- A revolving magazine for four toy darts, which also cocks the striker that fires them: one shot per quarter turn.
- Datum: the front thrust face on a fixed 4 mm steel pin. Distances run rearward.
- A support face ends the pin's journal at 19.4 mm.
- Drive: a 12-tooth pinion, module 0.5, pressure angle 20°, profile shift +0.3, 24 mm from the axis, from -0.1 to 4 mm. Seen from the front, the drum turns clockwise.
- Striker: its nose, 3.6 mm wide, is 9.5 mm from the axis and rests at 25.7. It must be pushed back 4.8 mm against 10 to 17 N, then released at once.
- Housing behind: radius 13.7, floor at 31.
- Darts: 4 mm shafts with three 1 mm fins, 10 mm soft heads that grip a 7.2 mm tube, 51 mm from tail to head seat. The tail stands 1 mm proud.
- Nothing but these darts may reach the striker.
- Two drums are timed through a 2.1 mm hole in the housing, 17.5 mm from the axis and 45° from the striker. With the pin in, the striker stands 23° past a barrel.
- 200,000 a year.

Acetal slides well on steel and on the striker, and moulds gear teeth, barrels and ramps in one shot. A centre distance of 24 mm with 12 teeth fixes the gear at 84 teeth.

Four barrels on a 9.5 mm radius stand 13.4 mm apart, enough for 10 mm heads. They are 50 mm long, so a seated dart leaves its tail 1 mm proud. Each bore narrows from 5.2 mm at its mouth to 4.25. In the last 2.5 mm only three slots remain, 1.25 mm wide at the breech, to pass the darts' 1 mm fins with some play. They taper, to turn the fins into place, and stop blunt rods of 1.5 mm or more; a sharp nail point is still to be tested. Thinner rods, up to 1.25 / sin 60° = 1.44 mm, pass where the slots meet and can be fired, so the breech misses its need. The drum alone can't cure this: the fins meet on the dart's axis, and even slots without play would pass 1 / sin 60° = 1.15 mm. The brief fixes the fins, so the lead engineer must decide on a change of the darts before the drum is made. With the last 4 mm of their fins thinned to 0.6 mm, the slots can narrow to 0.85 mm, which stops rods from 1 mm. Needles pass even then, and the toy must carry a warning against firing anything but its darts.

Behind each barrel's approach a ramp rises 5.1 mm over 43° of turn, about 7 mm of arc. It flattens as the spring stiffens, then drops sheer 11° before the barrel. The striker's spring holds the drum on the front thrust face, which leaves a gap of 0.3 mm to the nose and a stroke of 5.1 - 0.3 = 4.8 mm, as needed; ramps of 5 mm would fall 0.1 short.

The hub is 19.1 mm long, which gives 0.3 mm of end play. With the drum pushed back by that much, the ramps' crests lie at 30.8, 0.2 mm off the housing's floor. Four holes in the gear's web take the timing pin.

The model, in FreeCAD:

```python
"""Drum. Z runs rearward along its axis from the breech face, which lies 25.4 behind the brief's datum when the drum rests on its front thrust face."""

import math
import FreeCAD as App
import Part
from FreeCAD import Vector

THIN = 1.5  # the wall that joins the barrels ahead of the gear
PIN_DRAFT = math.tan(math.radians(0.6))  # draft of barrels, hub, walls and bores
FAR = 400
O, X, Z = Vector(0, 0, 0), Vector(1, 0, 0), Vector(0, 0, 1)
MODULE, PRESSURE_ANGLE, SHIFT, BACKLASH = 0.5, 20, 0.3, 0.1
DRUM_TEETH = 84
DRUM_L = 50
BARRELS = 4
BARREL_R = 9.5
BARREL_D = 7.2
BREECH_D = 6.6
DRUM_GEAR, DRUM_HUB = (-25.4, -22), (6.6, -6.3)  # the gear's two faces; the hub's diameter and its end
DRUM_PIN = (4, 32)
RAMP_H, RAMP_W, RAMP_ANGLES, RAMP_BOW = 5.1, 2.4, (57, 14, 11), 0.17  # foot, crest and drop, in degrees before a barrel; 40 degrees steep at the foot, 31 at the crest
DRUM_PARK = 23  # degrees past a barrel. From 19 to 25 both strikers rest on their stops and all barrels are free to load
TIMING_HOLE = (17.5, 45, 2.1)  # radius, angle and size: a jig's pins go through housing and drums, and set both drums to the park
DART_D = 4
DART_SKIRT = 1.5
DART_FINS, DART_FIN, BREECH_PLAY, BREECH_T = (90, 210, 330), 1, 0.25, 2.5  # angles, thickness, play and depth of the breech: it stops blunt rods of 1.5 or more, but passes those up to 1.44


def post(at, tip, root, d):
    """A drafted boss, or core pin, that has diameter d at its tip."""
    length = abs(root - tip)
    return Part.makeCone(d / 2, d / 2 + PIN_DRAFT * length, length, Vector(at[0], at[1], tip), Vector(0, 0, root - tip))


def turned(profile):
    """A profile of (radius, level) turned about Z."""
    points = [Vector(r, 0, level) for r, level in profile]
    return Part.Face(Part.makePolygon(points + points[:1])).revolve(O, Z, 360)


def polar(r, degrees):
    return (r * math.cos(math.radians(degrees)), r * math.sin(math.radians(degrees)))


def around(shape, angles):
    return [shape.rotated(O, Z, angle) for angle in angles]


def gear_face(teeth, z=0):
    """Involute teeth, the first on +X."""
    pitch, angle, shift = MODULE * teeth / 2, math.radians(PRESSURE_ANGLE), -SHIFT
    base, tip, root = pitch * math.cos(angle), pitch + MODULE * (1 + shift), pitch - MODULE * (1.25 - shift)

    def involute(a):
        return math.tan(a) - a

    def half(r):
        return math.degrees((math.pi / 2 + 2 * shift * math.tan(angle)) / teeth - BACKLASH / 4 / pitch + involute(angle) - involute(math.acos(min(base / r, 1))))

    def at(k, way, r):
        return Vector(*polar(r, 360 * k / teeth + way * half(r)), z)

    middle = (root + tip) / 2
    edges = []
    for k in range(teeth):
        edges += [
            Part.Arc(at(k, -1, root), at(k, -1, middle), at(k, -1, tip)).toShape(),
            Part.LineSegment(at(k, -1, tip), at(k, 1, tip)).toShape(),
            Part.Arc(at(k, 1, tip), at(k, 1, middle), at(k, 1, root)).toShape(),
            Part.LineSegment(at(k, 1, root), at((k + 1) % teeth, -1, root)).toShape(),
        ]
    return Part.Face(Part.Wire(edges))


def bore(d, z0, z1, lead):
    """A bore along Z with a lead-in at each end, and with draft from its middle."""
    waist = (z0 + z1) / 2
    r = d / 2 + PIN_DRAFT * (z1 - z0) / 2
    return turned([(0, z0), (r + lead, z0), (r, z0 + lead), (d / 2, waist), (r, z1 - lead), (r + lead, z1), (0, z1)])


def ring_wall(width, tip, root):
    """A drafted wall along the circle of the barrels."""
    half, more = width / 2, PIN_DRAFT * abs(root - tip)
    return turned([(BARREL_R - half, tip), (BARREL_R + half, tip), (BARREL_R + half + more, root), (BARREL_R - half - more, root)])


def ramp():
    """A helical ramp that flattens as the spring stiffens, and ends in a sheer drop just short of a barrel."""
    foot, crest, drop = RAMP_ANGLES

    def across(angle, h):
        r0, r1 = BARREL_R - RAMP_W, BARREL_R + RAMP_W
        points = [Vector(*polar(r, angle), z) for r, z in ((r0, -1), (r1, -1), (r1, h), (r0, h))]
        return Part.makePolygon(points + points[:1])

    climb = Part.makeLoft([across(foot + (crest - foot) * t, RAMP_H * (t + RAMP_BOW * t * (1 - t))) for t in (0, 0.25, 0.5, 0.75, 1)], True, False, False, 8)
    land = Part.makeLoft([across(angle, RAMP_H) for angle in (crest, drop - 2)], True, True)
    beyond = Part.makeBox(2 * FAR, FAR, 2 * FAR, Vector(-FAR, -FAR, -FAR))
    return climb.fuse(land).cut(beyond.rotated(O, X, -0.6).rotated(O, Z, drop))


def barrel_bore():
    """Round up to the breech, where tapered slots turn the dart's fins into their place."""
    d, slot = DART_D + BREECH_PLAY, DART_FIN + BREECH_PLAY
    profile = [(-slot, -BREECH_T), (slot, -BREECH_T), (slot / 2, -1), (slot / 2, 0), (-slot / 2, 0), (-slot / 2, -1)]
    points = [Vector(0, y, z) for y, z in profile]
    one = Part.Face(Part.makePolygon(points + points[:1])).extrude(Vector(DART_D, 0, 0))
    # the cylinder's seam is turned away from the slot
    one = one.common(Part.makeCylinder(d / 2, BREECH_T, Vector(0, 0, -BREECH_T)).rotated(O, Z, 180))
    slots = around(one, [angle + 180 for angle in DART_FINS])
    return post((0, 0), -BREECH_T, -DRUM_L - 1, d).multiFuse(slots).removeSplitter().translated(Vector(BARREL_R, 0, 0))


def make_drum():
    (front, back), (hub_d, hub_end), (timing_r, timing_angle, timing_d) = DRUM_GEAR, DRUM_HUB, TIMING_HOLE
    each = [360 * k / BARRELS for k in range(BARRELS)]
    gear = gear_face(DRUM_TEETH, front).extrude(Vector(0, 0, back - front))
    bosses = [post((0, 0), hub_end, back, hub_d), ring_wall(THIN, DART_SKIRT + 1 - DRUM_L, front)]
    below = Part.makeBox(2 * FAR, 2 * FAR, FAR, Vector(-FAR, -FAR, -FAR))
    bosses.append(ring_wall(RAMP_W, RAMP_H + 0.1, back).common(below.multiFuse(around(ramp(), each))))
    # drawn on +Y, so that the seams of the cones lie inside the ring walls
    bosses += around(post((0, BARREL_R), -DRUM_L, front, BARREL_D), each)
    bosses += around(post((0, BARREL_R), 0, back, BREECH_D), each)
    bosses.append(post(polar(BARREL_R, 180 / BARRELS), -DRUM_L, front, 3))  # the gate's pad
    part = gear.multiFuse(bosses).removeSplitter()

    tools = around(barrel_bore(), each)
    tools.append(bore(DRUM_PIN[0] + 0.1, front, hub_end, 0.2))
    for angle in each:
        x, y = polar(timing_r, timing_angle - DRUM_PARK + angle)
        tools.append(Part.makeCylinder(timing_d / 2, back - front, Vector(x, y, front)))
    return part.cut(tools).removeSplitter()


result = make_drum()
Part.show(result)
```
